A small indoor robot stands on two sprung casters. This part guides the steel plunger that carries one caster, and limits its travel. Heights count from the top of the base plate.

- The plunger is 15.85 mm in diameter and slides vertically, unlubricated.
- At rest a 34 mm washer on the plunger's foot has its top at -62; it may rise 4 mm.
- A 22 mm washer on the plunger's head has its underside at +11; it may drop 1 mm.
- The base plate is 5 mm steel with a 25.4 mm hole and three M5 threads on a 39 mm circle.
- A coil spring, 26 mm inside, stands between the plate's underside and the lower washer, and must stay centred.
- The wheel meets the floor at -133 with 90 N upward, 18 mm off the axis, and up to 45 N sideways.
- At the end of its rise the stop takes 200 N.
- 400 are needed a year.

The plunger must slide dry under a side load, so I choose acetal, turned from bar. The bore is reamed to 16 mm, which leaves 0.15 mm of play.

The two washers set the length. The nose ends at -58, so the lower washer lands on it after 4 mm. The top lies at +10, so the upper washer lands after 1 mm. That gives 68 mm of bearing length. With 45 N sideways and 90 N off the axis, the lower end takes (45 x 143 + 90 x 18) / 68 = 118 N, about 0.7 MPa if only 10 mm of the bore carries it. At the end of the rise, 200 N on the nose's ring of about 225 mm² is under 1 MPa.

The nose is 25 mm across: it drops through the plate's hole and centres the spring from inside. A 50 x 10 mm flange rests on the plate and takes three M5 screws. Nose, seat and bore are cut in one chucking, so the bore stands square to the plate.

The model, in CadQuery:

```python
"""Caster guide. Its flange lies on z = 0. Its nose pilots the spring and ends the caster's rise; its top ends the drop."""

import math
import cadquery as cq

CLEAR = {3: 3.4, 4: 4.5, 5: 5.5, 6: 6.6, 8: 9}
polar = lambda d, angles: [(d / 2 * math.cos(math.radians(a)), d / 2 * math.sin(math.radians(a))) for a in angles]
PLATE_T = 5
LEAD = 0.5
BASE_Z = 128
BASE_TOP = BASE_Z + PLATE_T
CASTER_H = 68
CASTER_RISE = 4
SEAT_WASHER = (34, 11, 3)
SEAT_Z = CASTER_H + SEAT_WASHER[2]
GUIDE_D = 25
GUIDE_BORE = 16
GUIDE_FLANGE = (50, 10)
GUIDE_SCREWS = polar(39, (90, 210, 330))
GUIDE_NOSE = BASE_TOP - SEAT_Z - CASTER_RISE


flange, t = GUIDE_FLANGE
guide = (
    cq.Workplane("XY")
    .circle(flange / 2)
    .extrude(t)
    .edges("%CIRCLE")
    .chamfer(LEAD)
    .faces("<Z")
    .workplane()
    .circle(GUIDE_D / 2)
    .extrude(GUIDE_NOSE)
    .faces("<Z")
    .workplane()
    .hole(GUIDE_BORE)
    .faces("<Z")
    .edges()
    .chamfer(LEAD)
    .faces(">Z")
    .workplane(origin=(0, 0, t))
    .pushPoints(GUIDE_SCREWS)
    .hole(CLEAR[5], t)
)

result = guide
```
